A flat gearmotor lies on a robot's side plate and needs something to hold it there against its own stall torque of 0.18 N m. Measured from its shaft, the gearbox is 20 mm wide with a round end behind and reaches 31.5 mm forward, ending in a flange 24 mm wide; the motor in its clip, 22.5 mm wide, goes on to 44.5 mm, its back 1 mm lower than the gearbox's. Two bosses level with the gearbox's back, 15 mm behind and 51.5 mm ahead of the shaft, take 2 mm tapping screws, and two 1.3 mm wires leave 5 mm to either side of the middle, just beyond the front boss, where pupils tug at them; 10,000 a year.

The motor wants to swing round its shaft, so it is held as far from the shaft as possible. Two ribs, 6.5 mm high and 10 mm long, stand either side of the clip, 37 mm out. There the torque is only 0.18 / 0.037 = 4.9 N, and even at a rib's tip that bends its 1.5 mm thickness with about 8 MPa. A low curved lip, 3 mm high, cradles the gearbox's round end.

The rest is a 2.2 mm plate, 74.5 × 20 mm, widened to 26.4 mm where the ribs stand. It lies on the gearbox's back, and two screws pull it down on the bosses.

Two slots 1.1 mm wide, open at the front end, pinch the 1.3 mm wires. A tug then ends in the cover and not at the solder joints.

All ribs point the same way, so ABS fills a simple mould without slides.

CAD program (build123d, mm):

```python
"""Motor cover. Lies on the gearmotor's back and cradles its round end and the motor's clip.

Drawn upside down: the gearbox's back is z = 0 and +z points to the side plate. The shaft is at x = y = 0, and forward is -x.
"""

import math
from build123d import *

DRAFT = 0.6
CLEAR_D = 2.3
MOTOR_W = 20
MOTOR_CASE_L = 31.5
MOTOR_L = 44.5
MOTOR_CLIP_W = 22.5
MOTOR_SCREWS = (15, -51.5)
COVER_T = 2.2
WIRE_SLOT, WIRE_X, WIRE_Y = 1.1, -53, 5  # slots in the cover that grip the motor's 1.3 wires
SIDES = (-1, 1)  # left, right


def lean(height, angle=DRAFT):
    return height * math.tan(math.radians(angle))


def rib(length, thickness, height):
    """A drafted rib on z = 0; length and thickness are those of its top."""
    with BuildPart() as part:
        with BuildSketch():
            Rectangle(length + 2 * lean(height), thickness + 2 * lean(height))
        extrude(amount=height, taper=DRAFT)
    return part.part


lip, fork = 1.5, MOTOR_CLIP_W / 2 + 0.15
with BuildPart() as cover:
    with BuildSketch():
        with Locations((sum(MOTOR_SCREWS) / 2, 0)):
            RectangleRounded(MOTOR_SCREWS[0] - MOTOR_SCREWS[1] + 8, MOTOR_W, 6)
        with Locations((-(MOTOR_CASE_L + MOTOR_L) / 2, 0)):
            RectangleRounded(MOTOR_L - MOTOR_CASE_L, 2 * (fork + lip + 0.3), 1.2)
        with Locations(*[(x, 0) for x in MOTOR_SCREWS]):
            Circle(CLEAR_D / 2, mode=Mode.SUBTRACT)
        with Locations(*[(WIRE_X - 2, side * WIRE_Y) for side in SIDES]):
            SlotCenterToCenter(4.4, WIRE_SLOT, mode=Mode.SUBTRACT)
    extrude(amount=-COVER_T)
    with Locations(*[(-MOTOR_CASE_L - 5.3, side * (fork + lip / 2 + 0.07)) for side in SIDES]):  # bears the torque, and on the flange
        add(rib(10, lip, 6.5))
    with BuildSketch():
        Circle(MOTOR_W / 2 + 0.15 + lip)
        Circle(MOTOR_W / 2 + 0.15, mode=Mode.SUBTRACT)
        with Locations((12, 0)):
            Rectangle(12, 17, mode=Mode.INTERSECT)
    extrude(amount=3)

result = cover.part
```
